Gas springs help to lift a mower's deck. Each end of a spring has an eye that must swivel on a support, and this part goes between eye and support.

- Eye: 12.1 mm bore, 10 mm wide, 20 mm outside. The spring's body is 18 mm in diameter, on the eye's centre line.
- Supports: two flat, parallel steel faces, 24 mm apart, one for each end of the spring. The spring runs midway between them.
- Each support has an M8 thread square to its face. The screw and a 16 mm washer go on from the eye's side and are done up tight.
- The eye must still turn freely and must not come off.
- Load: 150 N across the axis.
- Outdoors; the same part at both ends.
- 1,200 a year.

A tight screw and a free eye need a part that takes the clamping itself. This is a stepped bush, turned from C45 bar, drilled and zinc plated against rust.

The step is 18 mm across and 7 mm long. With half the eye's width it puts the spring 12 mm from the support, midway between the faces, and leaves 3 mm beside the 18 mm body.

The shank is 11.9 mm, so the eye has 0.2 mm of play. It is 10.4 mm long, 0.4 mm more than the eye is wide. The washer therefore closes on the shank's end, and the eye turns between step and washer, which both overlap it.

An 8.4 mm hole lets the M8 screw through. With 150 N acting 12 mm from the support, the bending is under 2 N m, so these sizes follow from the eye and the screw and not from strength.

The model, in CadQuery:

```python
"""Eye bush."""

import cadquery as cq

PIN_D = 11.9
PIN_PLAY = 0.4
GAS_EYE_W = 10
GAS_SPACER = 7

bush = (
    cq.Workplane("XY")
    .circle(9)
    .extrude(GAS_SPACER)
    .faces(">Z")
    .workplane()
    .circle(PIN_D / 2)
    .extrude(GAS_EYE_W + PIN_PLAY)
    .faces(">Z")
    .workplane()
    .hole(2 * 4.2)
)

# The outer round edges on the two end faces.
bush = (
    bush.faces("<Z or >Z")
    .edges("%CIRCLE")
    .filter(lambda e: e.radius() > 5)
    .chamfer(0.3)
)

result = bush
```
